Cover for the robot's left rear corner, over a steered wheel. Datum: floor under the robot's middle, x forward, y left, z up.

- Deck above, underside at z = 328. Its edge runs along y = 314, round an 85 mm radius to x = −452, inward to y = 220 and on a slant to x = −400, y = 178. Follow it.
- Side skirt ends at x = −210, outer face y = 314.
- Rear panel: outer face x = −400, welded to this part.
- Frame rail: face at y = 312, M4 threads at x = −219 and −358, z = 315.5.
- Ultrasonic sensor, M22 thread, at z = 182, facing 48° rearward from straight left.
- Tyre: 200 across, axle at z = 100, steering axis x = −300, y = 245, turning ±90°. The body sinks up to 13 mm.

The lower edge belongs at z = 100, level with the other skirts. Rain, grit and light knocks. Twenty a year.

At 20 a year a press tool is out of reach, and the deck's outline is a simple curve. So this is one strip of 2 mm 5052, laser-cut, rolled to the 85 mm radius and folded toward the rear panel. It is powder coated after welding.

The wheel decides the arch. Turned sideways, the tyre sticks out through the skin. At y = 312 it reaches 74 mm above its axle, so to z = 174. With the arch's top at 197 and the body 13 mm down, 10 mm remain.

Toward the rear the tyre sweeps 100 mm from its steering axis. At the top of the arch the opening ends 13° round the corner, where the skin's inside is 107 mm from that axis. From there the edge slants back to 32° at the bottom.

The strip starts 0.5 mm behind the side skirt's end. The two screw holes are 5 mm for M4, to take up welding errors in the frame. The sensor has a 22.3 hole.

The model, in CadQuery:

```python
"""Left fender."""

import math

import cadquery as cq

SHEET = 2
SEAM = 0.5
LOOSE = {4: 5, 5: 6}  # clearance holes over welded parts
PANEL_HOLE = 22.3
DECK_Z = 330
DECK_T = 2
SKIRT_Y = 314
SKIRT_Z = 100
ARCH_Z = 197
ARCH_X = 210
REAR_X, FENDER_R, FENDER_Y, RECESS_X, RECESS_Y, FENDER_ARCH = -452, 85, 220, -400, 178, (13, 32)
SONAR_Z = 182
SONAR_ANGLE = 48
TUBE = 25
FRAME_TOP = DECK_Z - DECK_T
TOP_Z = FRAME_TOP - TUBE / 2
REACH = 9  # of the hole cutters, to each side of the outer face


def around(a, r=1):
    """The point at radius r, at a degrees counterclockwise from the right (-y)."""
    return r * math.sin(math.radians(a)), -r * math.cos(math.radians(a))


def make_right_fender():
    axis = cq.Vector(REAR_X + FENDER_R, FENDER_R - SKIRT_Y, SKIRT_Z)

    # the rear lip, its outward normal and the centre of its bend
    lip = cq.Vector(RECESS_X - REAR_X, FENDER_Y - RECESS_Y).normalized()
    out = cq.Vector(-lip.y, lip.x)
    end = cq.Vector(RECESS_X, -RECESS_Y) - lip * 1.7
    inner_end = end - out * SHEET
    bend_r = 2 * SHEET
    turn = math.atan2(lip.x, lip.y)
    bend = cq.Vector(REAR_X + bend_r, -FENDER_Y - bend_r * math.tan(turn / 2))
    outer_bend = bend + out * bend_r
    inner_bend = bend + out * (bend_r - SHEET)

    fender = (
        cq.Workplane("XY", origin=(0, 0, SKIRT_Z))
        .moveTo(-ARCH_X - SEAM, -SKIRT_Y)
        .lineTo(axis.x, -SKIRT_Y)
        .tangentArcPoint((REAR_X, axis.y), relative=False)
        .lineTo(REAR_X, bend.y)
        .tangentArcPoint((outer_bend.x, outer_bend.y), relative=False)
        .lineTo(end.x, end.y)
        .lineTo(inner_end.x, inner_end.y)
        .lineTo(inner_bend.x, inner_bend.y)
        .tangentArcPoint((REAR_X + SHEET, bend.y), relative=False)
        .lineTo(REAR_X + SHEET, axis.y)
        .tangentArcPoint((axis.x, -SKIRT_Y + SHEET), relative=False)
        .lineTo(-ARCH_X - SEAM, -SKIRT_Y + SHEET)
        .close()
        .extrude(FRAME_TOP - SKIRT_Z)
    )

    # wheel arch: square along the flat, rising on a slant round the corner
    wedge = [around(a, r) for a, r in ((-FENDER_ARCH[1], 60), (-FENDER_ARCH[1], 110), (15, 110), (15, 60))]
    slant = (
        cq.Workplane("XY", origin=axis.toTuple())
        .polyline(wedge)
        .close()
        .twistExtrude(ARCH_Z - SKIRT_Z, FENDER_ARCH[1] - FENDER_ARCH[0])
    )
    flat = cq.Workplane("XY").box(ARCH_X, 20, ARCH_Z, centered=(False, True, False)).translate((axis.x, -SKIRT_Y, 0))

    screws = (
        cq.Workplane("XZ", origin=(0, -SKIRT_Y, TOP_Z))
        .pushPoints([(-219, 0), (-358, 0)])
        .circle(LOOSE[4] / 2)
        .extrude(REACH, both=True)
    )

    x, y = around(-SONAR_ANGLE, FENDER_R)
    sonar = (
        cq.Workplane(cq.Plane(origin=(axis.x + x, axis.y + y, SONAR_Z), xDir=(0, 0, 1), normal=(x, y, 0)))
        .circle(PANEL_HOLE / 2)
        .extrude(REACH, both=True)
    )
    return fender.cut(slant).cut(flat).cut(screws).cut(sonar)


right = make_right_fender()

result = right.mirror("XZ")
```
